- Wheel that passes torque to a separate pinion on the same axis, in a servo's gear train.
- Datum: common axis; z = 0 on the pinion's shoulder, where the wheel sits.
- Pinion spigot: 11 teeth, module 0.3, 25°, shift +0.3, cut down to 3.1 mm across; soft enough to be spread at its upper end.
- Driver: 11 teeth, module 0.2, 25°, shift +0.4, tip 2.72 mm; 5.65 mm away, z −0.15 to 1.35 mm. Reduction at least 4 to 1.
- Opposite side: a 2.7 mm shaft neck, 6.1 mm away, between faces at z −0.15 and 1.35 mm, with R0.4 mm fillets at both.
- Peak 0.42 N m, about 440 rpm, greased.
- The shop's gear cutting starts at module 0.3.
- Needed: 10,000 a year.

Forty-five teeth give 4.09 to 1. They are module 0.2, too fine to cut here, so the wheel is moulded in 42CrMo4 and hardened.

The tip diameter of 9.3 mm leaves 0.1 mm to the shaft neck. At 1.2 mm thick, the wheel has 0.15 mm to the face above and below. Both tooth ends are chamfered by 0.15 mm, because a square corner would come within about 0.01 mm of the neck's fillets.

The centre is a toothed socket that matches the spigot, so torque passes through 11 teeth and does not rely on friction. The socket is 0.015 mm tight on the spigot's tips and across each tooth. Its upper mouth is countersunk to 3.4 mm, which gives the spread spigot a shoulder to hold the wheel down.

The model, in CadQuery:

```python
"""High wheel."""

from math import acos, cos, degrees, pi, radians, sin, tan
import cadquery as cq

EDGE = 0.1


class Gear:
    def __init__(self, module, teeth, shift, tip_d, pressure_angle=20):
        self.module = module
        self.teeth = teeth
        self.shift = shift
        self.tip_d = tip_d
        self.pressure_angle = pressure_angle


BACKLASH = 0.01  # off each gear's teeth
HIGH_WHEEL = Gear(0.2, 45, -0.25, 9.3, 25)
HIGH_PINION = Gear(0.3, 11, 0.3, 4.08, 25)
HIGH_WHEEL_T = 1.2
TIP_CHAMFER = 0.15  # on the tooth ends that slide into mesh
SPIGOT_D = 3.1
STAKE_MOUTH = 3.4
SPIGOT_PRESS = 0.015  # on the soft spigot's tips and across each of its teeth


def polar(r, angle):
    return r * cos(radians(angle)), r * sin(radians(angle))


def lead_in(bore, z, size=EDGE):
    """The double cone that chamfers a bore's mouth at height z, from either side."""
    r = bore / 2
    return (
        cq.Workplane("XZ")
        .polyline([(0, z - size), (r, z - size), (r + size, z), (r, z + size), (0, z + size)])
        .close()
        .revolve(360, (0, 0), (0, 1))
    )


def root_d(gear):
    return gear.module * (gear.teeth + 2 * gear.shift - 2.5)


def tooth_gaps(gear, height, thinning=BACKLASH):
    """The gaps between a gear's involute teeth, with rounded roots, from z = 0 up. A tooth lies on +x."""
    alpha = radians(gear.pressure_angle)
    pitch_r = gear.module * gear.teeth / 2
    base_r, root_r, outer_r = pitch_r * cos(alpha), root_d(gear) / 2, gear.tip_d / 2 + 0.01
    thickness = gear.module * (pi / 2 + 2 * gear.shift * tan(alpha)) - thinning

    def flank(r, side):
        roll = acos(min(base_r / r, 1))
        half_tooth = thickness / (2 * pitch_r) + tan(alpha) - alpha - tan(roll) + roll
        return polar(r, side * degrees(pi / gear.teeth - half_tooth))

    start_r = max(base_r, root_r + gear.module / 4)
    middle_r = 0.6 * start_r + 0.4 * outer_r
    gap = (
        cq.Workplane("XY")
        .moveTo(*flank(start_r, -1))
        .threePointArc(flank(middle_r, -1), flank(outer_r, -1))
        .lineTo(outer_r + gear.module, 0)
        .lineTo(*flank(outer_r, 1))
        .threePointArc(flank(middle_r, 1), flank(start_r, 1))
        .threePointArc((root_r, 0), flank(start_r, -1))
        .close()
        .extrude(height)
        .val()
    )
    gaps = (
        cq.Workplane("XY")
        .polarArray(0, 180 / gear.teeth, 360, gear.teeth)
        .eachpoint(lambda loc: gap.moved(loc))
    )
    return cq.Compound.makeCompound(gaps.vals())


socket_root = root_d(HIGH_PINION) - EDGE

# toothed socket, countersunk for the stake
socket = (
    cq.Workplane("XY")
    .circle((SPIGOT_D - SPIGOT_PRESS) / 2)
    .extrude(HIGH_WHEEL_T)
    .cut(tooth_gaps(HIGH_PINION, HIGH_WHEEL_T, thinning=BACKLASH + SPIGOT_PRESS))
)

wheel = (
    cq.Workplane("XY")
    .circle(HIGH_WHEEL.tip_d / 2)
    .extrude(HIGH_WHEEL_T)
    .edges("%CIRCLE")
    .chamfer(TIP_CHAMFER)
    .cut(tooth_gaps(HIGH_WHEEL, HIGH_WHEEL_T))
    .cut(socket)
    .cut(lead_in(socket_root, HIGH_WHEEL_T, (STAKE_MOUTH - socket_root) / 2))
)

result = wheel
```
